Operators read a rotary table's ratings from a small plate on the cover that faces them.

- Seat: a flat, painted steel cover. Measured from the plate's centre, four 2 mm holes, 6 deep, lie at ±23 across and ±37 up and down.
- Grooved pins, 2 × 5 with 3.6 mm heads, are driven into these holes. At least 4 mm of each must grip the cover.
- Lettering needs a clear field of 50 × 70.
- Room: 47 to either side; 48 upward, where another plate begins; 72 downward.
- Coolant and chips reach it all day, and it is wiped by hand.
- No load.
- 50 a year, with no money for a press tool.

A flat plate with four holes is all that the job needs. It is laser cut from 5052 aluminium sheet, which does not rust under coolant, and at 50 a year a laser needs no tool.

The plate is 56 × 84, which puts each hole 5 mm from two edges. Between the upper and lower pin heads, 84 − 2 × 6.8 = 70.4 mm stays free over the full width for lettering.

At 0.8 thick, the sheet leaves 4.2 of each 5 mm pin in the cover. A plate of 1.5 would leave only 3.5. The holes are 2.2 wide, so the 2 mm pins pass freely and grip only in the cover.

The corners are cut off by 5 mm, so no sharp point catches the hand that wipes it. About 2.4 mm of metal remains between each hole and its cut corner, and the pin's head still lies wholly on the plate.

The model, in CadQuery:

```python
"""Rating plate."""

import cadquery as cq

PLATE_W = 56
PLATE_T = 0.8
RATING_PLATE_H = 84
RIVET_INSET = 5

result = (
    cq.Workplane("XY")
    .box(PLATE_W, RATING_PLATE_H, PLATE_T, centered=(True, True, False))
    .edges("|Z")
    .chamfer(5)
    .faces(">Z")
    .workplane(origin=(0, 0, PLATE_T))
    .rarray(PLATE_W - 2 * RIVET_INSET, RATING_PLATE_H - 2 * RIVET_INSET, 2, 2)
    .hole(2.2)
)
```
